Latch levers swing on the side wall of a sliding tray. This piece is the pivot they turn on, and the same piece also serves as the stop in a lever's slot.

Requirements:
- The lever is 5 mm thick with a 10 mm bore. It stands 4 mm off the wall and may float 0.8 mm either way.
- An M6 screw goes through the pivot into a thread in the wall. A 2 mm strap or the screw's head closes the outer end.
- The pivot must shift 0.3 mm in any direction before it is tightened, to set the lever to its catch.
- An end panel stands 20 mm from the wall; strap and screw head (3.3 mm) must also fit.
- The lever turns 6°, by hand, without regular oiling.
- Load: up to 770 N across the pivot when someone leans on the handle. A 40 kg drawer caught at 1 m/s also acts through it.
- 1440 a year.

The lever is steel and rarely oiled, so the pivot is phosphor bronze, turned from bar in one chucking.

A collar 16 mm across and 3.2 mm long sets the lever off the wall. The journal beyond it is 6.6 mm long for a 5 mm lever, which gives the 1.6 mm of total float. At 9.94 mm diameter it runs with 0.06 mm of play in the bore. Pressure under 770 N is 770 / (9.94 × 5) = 15 MPa, which is light for bronze.

The screw clamps the bush end to end, so the lever stays free however hard it is tightened. The 6.6 mm bore round an M6 screw gives the 0.3 mm of adjustment. That also means only friction holds the setting, and a hard slam may shift it; this is to be tested.

Overall length is 9.8 mm, well inside the room. A 0.3 mm chamfer leads the lever on.

The part in FreeCAD (millimetres):

```python
"""Pivot bush."""

import FreeCAD as App
import Part
from FreeCAD import Vector

LEVER = 5
LEVER_GAP = 4
LEVER_PLAY = 0.8


def turned(profile):
    """A profile of (radius, z), revolved about z."""
    points = [Vector(r, 0, z) for r, z in profile]
    face = Part.Face(Part.makePolygon(points + points[:1]))
    return face.revolve(Vector(0, 0, 0), Vector(0, 0, 1), 360)


BUSH_LONG = LEVER_GAP + LEVER + LEVER_PLAY
BUSH_PROFILE = [(3.3, 0), (8, 0), (8, LEVER_GAP - LEVER_PLAY), (4.97, LEVER_GAP - LEVER_PLAY), (4.97, BUSH_LONG - 0.3),
                (4.67, BUSH_LONG), (3.3, BUSH_LONG)]


def make_pivot_bush():
    return turned(BUSH_PROFILE)


result = make_pivot_bush()
Part.show(result)
```
